The front wheel of a small band saw turns on a fixed axle that stands out from a steel block.
- Datum: the block's face.
- In the block: a reamed bore of 12.00 mm, 11.7 mm deep. The axle must never turn or come out.
- On the axle: two 6001 bearings, 12 mm bore and 8 mm wide, with a 2 mm spacer between them. The stack runs from 2 to 20 mm out from the datum.
- The inner rings must be clamped as one stack. A 16 mm washer closes the free end, and the bearings must come off for service.
- Load: 1600 N across the axle, 16 mm from the datum, always in the same direction.
- Wheel speed: up to 117 rpm.
- Quantity: 2,000 a year. Dry, dusty.

The axle is a short cantilever. At the block's face it bends to 1600 x 16 / 171 = 150 MPa. C45 carries that with margin, and the load does not rotate, so no hardening is needed.

It is turned from bar in a collet, and both seats are ground. The inner seat is 12.03 mm over 11.5 mm, which gives 0.03 mm of press fit in the block. The bearing seat is 11.99 mm, so the rings slide on by hand and can be changed.

Between the seats stands a collar, 16 mm in diameter and 2 mm wide. It stops the press fit at the right depth and gives the first inner ring a shoulder without touching the outer ring. The free end stops 0.3 mm short of the second bearing's face, so the washer clamps the rings and not the axle. Its screw enters an M4 thread 11 mm deep, which ends well before the highly stressed section.

CAD program (build123d, mm):

```python
"""Idler axle. The block's face, the brief's datum, lies at z = -28; z points into the block, and the bearings lie toward -z."""

from build123d import *

Y = Vector(0, 1, 0)
Z = Vector(0, 0, 1)
CUT = Mode.SUBTRACT
TILT_W = (-28, -12)
IDLER_BEARINGS = (-48, -38)
IDLER_B = 8
IDLER_HUB, AXLE_D, AXLE_IN, AXLE_TAP = (IDLER_BEARINGS[0], IDLER_BEARINGS[1] + IDLER_B), 12, 11.5, 11
AXLE_COLLAR = 16
AXLE_SEATS = [(AXLE_D - 0.01, IDLER_HUB[1]), (AXLE_COLLAR, TILT_W[0]), (AXLE_D + 0.03, TILT_W[0] + AXLE_IN)]
PITCH = {3: 0.5, 4: 0.7, 5: 0.8, 6: 1, 8: 1.25, 10: 1.5, 12: 1.75}
CORE = {3: 2.5, 4: 3.3, 5: 4.2, 6: 5, 8: 6.8, 10: 8.5}


def aim(at, way, across=None):
    """The place at a point whose z axis points along way."""
    way = Vector(way).normalized()
    return Plane(at, across or (Y.cross(way) if abs(way.Y) < 0.9 else way.cross(Z) * way.Y), way).location


def outline(*corners):
    """A sketch through corners (x, y) or (x, y, radius)."""
    area = sum(a[0] * b[1] - b[0] * a[1] for a, b in zip(corners, corners[1:] + corners[:1]))
    with BuildSketch(mode=Mode.PRIVATE) as sketch:
        Polygon(*[c[:2] for c in corners[:: 1 if area > 0 else -1]], align=None)
        for corner in corners:
            if len(corner) == 3 and corner[2]:
                fillet(sketch.vertices().sort_by_distance((*corner[:2], 0))[0], corner[2])
    return sketch.sketch


def boss(d, at, way, length, mode=Mode.ADD, on=Location(), tip=None):
    with Locations(on * aim(at, way)):
        if tip is None:
            Cylinder(d / 2, length, align=(Align.CENTER, Align.CENTER, Align.MIN), mode=mode)
        else:
            Cone(d / 2, tip / 2, length, align=(Align.CENTER, Align.CENTER, Align.MIN), mode=mode)


def bore(d, at, way, depth, on=Location(), tip=None):
    boss(d, at, way, depth, CUT, on, tip)


def tapped(d, at, way, depth, on=Location()):
    """A blind thread with its core hole three pitches deeper."""
    bore(d, at, way, depth, on)
    bore(CORE[d], at, way, depth + 3 * PITCH[d], on)


def turned(*corners, mode=Mode.ADD):
    """Revolves corners (r, z) or (r, z, radius) about z."""
    revolve(Plane.XZ * outline(*corners), Axis.Z, mode=mode)


def stepped(start, *steps, lead=0.5):
    """A shaft along z of steps (diameter, end), chamfered at both ends."""
    corners, z = [], start
    for d, end in steps:
        corners, z = corners + [(d / 2, z), (d / 2, end)], end
    first, last = corners[0][0], corners[-1][0]
    turned((0, start), (first - lead, start), (first, start + lead), *corners[1:-1], (last, z - lead), (last - lead, z), (0, z))


stock = 0

end = IDLER_HUB[0] + 0.3
with BuildPart() as axle:
    stepped(end, *[(d + 2 * stock * (d != AXLE_COLLAR), to) for d, to in AXLE_SEATS], lead=0.5 + stock)
    tapped(4, (0, 0, end), Z, AXLE_TAP)

result = axle.part
```
